This connector joins a horizontal clamp arm to the upright of a laboratory stand. Students move it every lesson, so it must go on and off the upright from the side, past whatever is fitted above. The arm must lie in its seat by itself before it is tightened.

Uprights are 12 to 12.7 mm in diameter, arms 6 to 12.7 mm. They cross at 90°, within 1°, one beside the other. Each is locked by its own M6 × 1 thumbscrew, square to both bars. The screws are 38 mm long under a wing knob and have a tip with a 4.8 mm flat. Fingers need 10 mm under the knob even on the thinnest arm.

At 1 N·m on the screw it must hold 100 N along the upright. Hands may reach 1.5 N·m. Expect 5 to 60 °C, and wiping with water, detergent and 70% ethanol. We will make 60,000 a year.

Two open hooks, back to back at right angles, answer the brief. One opens sideways for the upright, the other upward so that the arm rests in it. Zinc die casting forms both at once; only the M6 holes are drilled and tapped. It is then coated black.

Each hook has a 90° V facing its screw, and a mouth of about 16 mm that passes a 12.7 mm bar. At 1 N·m the screw pushes with 800 N; tip and two flanks hold 0.15 × 2.41 × 800 ≈ 290 N.

The back is 7.2 mm from the screw's axis. It clears a 12.7 mm bar by 0.8 mm, yet a 6 mm arm lying there is still caught by the tip.

The V is used as cast. Its middle 6 mm has no draft, which would let the bar rock. Squareness is to be tested on castings.

Walls are 3 mm with 7 mm ribs. I estimate 140 MPa at 1.5 N·m, also to be tested. The collars give 11 mm of thread.

The model, in CadQuery:

```python
"""Bosshead."""

from math import cos, radians, sin, sqrt, tan
import cadquery as cq

draft = 1
rod_d = 12
hook_wall, hook_r, lip, web, band_end_w, rib_x = 3, 10, 7.5, 4, 8, 15
seat_r, land_w = 1.5, 6  # the V is used as cast: its middle is a land without draft, which sets the rod square
collar_d, collar_from, collar_to = 13.5, 23.5, 34.5
head_flank, head_w, head_rib, head_rib_t, head_rib_from = 6, 18, 18, 7, -5
ejector_d, ejector_at = 3, (20, 11.8)
rod_apex = -rod_d / sqrt(2)
arm_apex = rod_apex - web
rod_hook = cq.Location(cq.Plane((0, rod_apex, 0), xDir=(0, 1, 0), normal=(0, 0, -1)))
arm_hook = cq.Location(cq.Plane((0, arm_apex, 0), xDir=(0, -1, 0), normal=(1, 0, 0)))
screw_d = 6


def hook_strip(flank, near, far, z=0):
    """What lies between near and far behind a hook's inner face: the lip, the V, and the back round to the collar."""
    floor_x = (flank + hook_r) / sqrt(2)
    floor_y = (flank - hook_r) / sqrt(2) + hook_r
    back_r = ((collar_from - floor_x) ** 2 + (floor_y - screw_d / 2 + 0.5) ** 2) / (2 * floor_y - screw_d + 1)

    def on_arc(r, out, angle):
        a = radians(angle)
        return (floor_x + (r + out) * cos(a), floor_y - r + (r + out) * sin(a))

    def side(out):
        apex = -out * sqrt(2)
        tip = (lip * sqrt(2) - near + out) / sqrt(2)
        seat = seat_r / sqrt(2)
        return [
            (apex + tip, -tip),
            (apex + seat, -seat),
            (apex + seat_r * (sqrt(2) - 1), 0),
            (apex + seat, seat),
            on_arc(hook_r, out, 135),
            on_arc(hook_r, out, 112.5),
            on_arc(hook_r, out, 90),
            on_arc(back_r, out, 62),
            on_arc(back_r, out, 34),
        ]

    n, f = side(near), side(far)
    return (
        cq.Workplane("XY", origin=(0, 0, z))
        .moveTo(*n[0])
        .lineTo(*n[1])
        .threePointArc(n[2], n[3])
        .lineTo(*n[4])
        .threePointArc(n[5], n[6])
        .threePointArc(n[7], n[8])
        .lineTo(*f[8])
        .threePointArc(f[7], f[6])
        .threePointArc(f[5], f[4])
        .lineTo(*f[3])
        .threePointArc(f[2], f[1])
        .lineTo(*f[0])
        .close()
    )


def hook(flank, width, rib, rib_t, rib_from):
    """A ribbed hook along x: the V's apex is at the origin and faces the screw's collar."""
    relief = (width - land_w) / 2 * tan(radians(draft))
    drafted = cq.Solid.makeLoft(
        [
            hook_strip(flank, 0, hook_wall, land_w / 2).val(),
            hook_strip(flank, relief, hook_wall - relief, width / 2).val(),
        ],
        True,
    )
    # the band narrows toward the collar
    outline = (
        cq.Workplane("XZ", origin=(0, rib, 0))
        .moveTo(lip, width / 2 + 0.5)
        .radiusArc((collar_to, band_end_w / 2), 6 * width)
        .lineTo(collar_to, -band_end_w / 2)
        .radiusArc((lip, -width / 2 - 0.5), 6 * width)
        .lineTo(-lip, -width)
        .lineTo(-lip, width)
        .close()
        .extrude(2 * rib)
    )
    band = (
        cq.Workplane(obj=drafted)
        .union(hook_strip(flank, 0, hook_wall).extrude(land_w / 2))
        .mirror("XY", union=True)
        .intersect(outline)
    )

    fin = (
        cq.Workplane("XY", origin=(0, 0, -rib_t / 2))
        .moveTo(rib_from, 0)
        .threePointArc((rib_x, rib), (collar_to - 0.5, 4))
        .lineTo(4, 4)
        .lineTo(0, 0)
        .close()
        .extrude(rib_t)
        .edges("%CIRCLE")
        .fillet(rib_t / 2 - 1)
        .cut(hook_strip(flank, -4, hook_wall / 2, -rib_t).extrude(2 * rib_t))
    )

    def is_root(edge):
        """The fin's flat sides meet the back of the band below the rim and above the fin's foot."""
        box = edge.BoundingBox()
        return abs(abs(edge.Center().z) - rib_t / 2) < 0.01 and box.zlen < 0.1 and 5 < box.ymax < 12

    collar = (
        cq.Sketch()
        .polygon(
            [
                (collar_from - 0.5, 0),
                (collar_to, 0),
                (collar_to, collar_d / 2),
                (collar_from, collar_d / 2),
                (collar_from - 0.5, 0),
            ]
        )
        .vertices(">Y")
        .fillet(0.8)
    )
    return (
        band.union(fin)
        .edges()
        .filter(is_root)
        .fillet(0.8)
        .union(cq.Workplane("XY").placeSketch(collar).revolve(360, (0, 0, 0), (1, 0, 0)))
    )


def bosshead_casting():
    lip_rib = (
        cq.Workplane("XY", origin=(0, 0, -head_rib_t / 2))
        .polyline([(-web / 2, 0), (-web / 2, -head_w / 2), (lip - 2.5, -lip - 0.5)])
        .close()
        .extrude(head_rib_t)
    )
    ejector = (
        cq.Workplane("XY", origin=(*ejector_at, 0.3 - head_rib_t / 2))
        .circle(ejector_d / 2)
        .extrude(-1)
    )
    beyond_web = cq.Workplane("YZ", origin=(-web / 2, 0, 0)).rect(100, 100).extrude(-100)
    half = (
        hook(head_flank, head_w, head_rib, head_rib_t, head_rib_from)
        .union(lip_rib)
        .cut(ejector)
        .cut(beyond_web)
        .val()
    )
    return cq.Workplane(obj=half.moved(rod_hook)).union(cq.Workplane(obj=half.moved(arm_hook)))


def collar_bore():
    """The M6 hole through the collar."""
    return (
        cq.Workplane("YZ", origin=(collar_to, 0, 0))
        .circle(screw_d / 2)
        .extrude(-(collar_to - collar_from + 2))
        .val()
    )


result = (
    bosshead_casting()
    .cut(cq.Workplane(obj=collar_bore().moved(rod_hook)))
    .cut(cq.Workplane(obj=collar_bore().moved(arm_hook)))
)
```
